Thirty-eight of these levers sit in each machine, 11,400 a year. Each presses a small roller on a driven wheel, so that the two pull the cover film off an 8 mm tape. A thumb opens it by 10° to thread the film.

Datum: the pivot's axis; x toward the thumb, z up, in mm.

- Pivot: 3 mm steel rod through two ears on the block below, 10 over the ears.
- Roller: 18 across and 6 wide, on hubs 8 across that span 10, with journals 4 across reaching 7 either side of the middle. Its axis is at x -27.3, z -10.7. It must come out for cleaning without tools.
- Wheel: 30 across under the roller, 33 on both sides of it, axis at x -34.8, z -33.5.
- Spring: 8 outside, 0.7 wire, standing at x 22 on the block at z -6; 12.5 N at a length of 11.5. A ring on the block, 10.6 across, surrounds its foot up to z -3.5.
- The block's top is at z -6, from x -7 to 30.

Levers stand side by side at a pitch of 15 and must not rub.

The spring's arm is 22 mm and the nip's is 22.7, so the roller presses with 12.5 x 22 / 22.7 = 12.1 N. That is a light load, and 11,400 a year pay for a mould. Acetal suits it: it slides on the steel pivot and is springy enough for a light snap fit.

The lever is a channel, open below, with 2 mm walls and 0.6° of draft. It is 14.6 wide at most, which leaves 0.4 to its neighbour, and 10.6 inside, so it straddles the ears and the roller's hubs. The roof is open over the roller.

Each journal snaps from below through a 3.8 mm throat into a 4.2 mm seat. The nip pushes it further in, so it can't drop out while working.

The roller comes out by hand. One rod carries the whole row, so the lever stays in place, and at 10° the roller stands 4.4 above the wheel. The fork's lower edge is at z -12.7, so its journals leave it after a drop of 2 + 2 = 4, and the roller slides out past the open nose with 0.4 to spare. A fork 2.8 deeper would need a drop of 6.8, which is 2.4 too much. The throat is only 0.2 narrower than the journal, because the fork is 4 mm wide beside the seat and hardly gives: opening a 3.4 mm throat by 0.6 would take roughly 130 N a side and 120 MPa, against acetal's yield of some 65. Opening this one by 0.2 takes a third of that, some 43 N and 40 MPa. The round journals wedge it open, so with a friction of 0.2 a push of about 50 N on the roller frees both, while the other hand holds the tail down. Below the throat the mouth widens to 5.4, which guides the journals in.

A short peg, 6 across, centres the spring under the roof. The tail reaches 58 from the pivot, where the thumb starts with 12.5 x 22 / 58 = 4.7 N. The walls' lower edges rise toward the tail. At 10° they are still 1.2 above the block's top, and just meet the ring round the spring, which stops the lever there.

The part in build123d (millimetres):

```python
"""Finger 8. The origin lies 10 toward the thumb from the pivot's axis and 15.5 below it; x and z run as in the brief."""

import math
from functools import cache
from build123d import *

BACK = (0, 1, 0)
UP = (0, 0, 1)
DOWN = (0, 0, -1)
CUT = Mode.SUBTRACT
DRAFT, COVER_DRAFT = 0.6, 1  # degrees, on moulded walls; the second isn't used here
SLOPE, COVER_SLOPE = [math.tan(math.radians(angle)) for angle in (DRAFT, COVER_DRAFT)]
ROOT_CHAMFER = 0.3  # in the hidden inside corners of small mouldings
LANE_PITCH = {8: 15, 12: 20, 16: 25}
SQUARE_AT = (37, 31)
FINGER_TILT = 18
WHEEL_D = 30
FILM_T = 0.05
PINCH_D = 18
PINCH_JOURNAL_D = 4
FINGER_FRAME = Pos(SQUARE_AT[0], 0, SQUARE_AT[1]) * Rot(0, -FINGER_TILT, 0)
PINCH_AT = (FINGER_FRAME.inverse() * Pos(0, 0, (WHEEL_D + PINCH_D) / 2 + FILM_T)).position
PIVOT_AT = (-10, 0, 15.5)
PIVOT_FREE = 3.2
FINGER_TOP = 23
FINGER_TAIL = 48
FINGER_WALL = 2
FINGER_PROFILE = [(FINGER_TAIL, FINGER_TOP, 1), (-32, FINGER_TOP, 10), (-44, 8, 4), (-43, 2.8, 2), (-32, 2.8, 3), (-22, 11.5, 4), (-5, 11.5), (20, 18), (FINGER_TAIL, 19.5, 1)]  # the fork ends at 2.8, so that a drop of 4 frees the roller
FINGER_SPRING_X, FINGER_GAP = 12, 0.4


def outline(corners):
    """A face through corners (u, v) or (u, v, radius)."""
    runs = []
    for before, corner, after in zip(corners[-1:] + corners[:-1], corners, corners[1:] + corners[:1]):
        tip = Vector(*corner[:2])
        if len(corner) == 2:
            runs.append([tip])
            continue
        a, b = (Vector(*before[:2]) - tip).normalized(), (Vector(*after[:2]) - tip).normalized()
        half = math.acos(a.dot(b)) / 2
        leg, rise = corner[2] / math.tan(half), corner[2] / math.sin(half) - corner[2]
        runs.append([tip + a * leg, tip + (a + b).normalized() * rise, tip + b * leg])
    edges = []
    for run, following in zip(runs, runs[1:] + runs[:1]):
        if len(run) == 3:
            edges.append(Edge.make_three_point_arc(*run))
        if (following[0] - run[-1]).length > 1e-6:
            edges.append(Edge.make_line(run[-1], following[0]))
    return Face(Wire(edges))


def prism(corners, axis, start, end, mode=Mode.ADD):
    """Sketches the corners across an axis, as (y, z), (x, z) or (x, y), and extrudes them along it."""
    start, end = sorted((start, end))
    plane = {"x": Plane.YZ.offset(start), "y": Plane.XZ.offset(-end), "z": Plane.XY.offset(start)}[axis]
    with BuildSketch(plane) as section:
        add(outline(corners))
    extrude(section.sketch, amount=end - start, dir=plane.z_dir, mode=mode)


def at(point, z_way=UP, x_way=None):
    return Plane(origin=point, x_dir=x_way, z_dir=z_way).location


def boss(d, points, way, length, mode=Mode.ADD):
    with Locations(*[at(point, way) for point in points]):
        Cylinder(d / 2, length, align=(Align.CENTER, Align.CENTER, Align.MIN), mode=mode)


def drill(d, points, way, depth):
    boss(d, points, way, depth, CUT)


@cache
def keyhole():
    """The seat that a pinch roller's journal snaps into from below, and in which the nip holds it."""
    x, z, throat = PINCH_AT.X, PINCH_AT.Z, PINCH_JOURNAL_D / 2 - 0.1
    with BuildSketch(Plane.XZ, mode=Mode.PRIVATE) as seat, Locations((x, z)):
        Circle(PINCH_JOURNAL_D / 2 + 0.1)
        Polygon((throat, 0), (-throat, 0), (-throat, -1.2), (-throat - 1.2, -2.4), (throat + 1.2, -2.4), (throat, -1.2), align=None)
    return seat.sketch


def finger(tape):
    half, under = (LANE_PITCH[tape] - FINGER_GAP) / 2, FINGER_TOP - FINGER_WALL

    def section(wide, top, *r):
        return [(s * (wide - z * SLOPE), z, *rest) for s, z, *rest in ((-1, -2), (1, -2), (1, top, *r), (-1, top, *r))]

    with BuildPart() as piece:
        prism(FINGER_PROFILE, "y", -half - 1, half + 1)
        prism(section(half, FINGER_TOP + 1), "x", -50, 50, Mode.INTERSECT)
        prism(section(half - FINGER_WALL, under, 0.7), "x", -50, 50, CUT)
        prism(section(half - FINGER_WALL, FINGER_TOP + 1), "x", -50, -27, CUT)  # fork for the pinch roller
        boss(6, [(FINGER_SPRING_X, 0, under)], DOWN, 2)  # spring peg
        drill(3.8, [(FINGER_SPRING_X, 0, under)], DOWN, 2)
        chamfer(piece.edges().filter_by(GeomType.CIRCLE).filter_by_position(Axis.Z, under - 0.01, under + 0.01), ROOT_CHAMFER)
        extrude(keyhole(), amount=half, both=True, mode=CUT)
        drill(PIVOT_FREE, [(PIVOT_AT[0], -half, PIVOT_AT[2])], BACK, 2 * half)
    return piece.part


@cache
def make_finger_8():
    return finger(8)


result = make_finger_8()
```
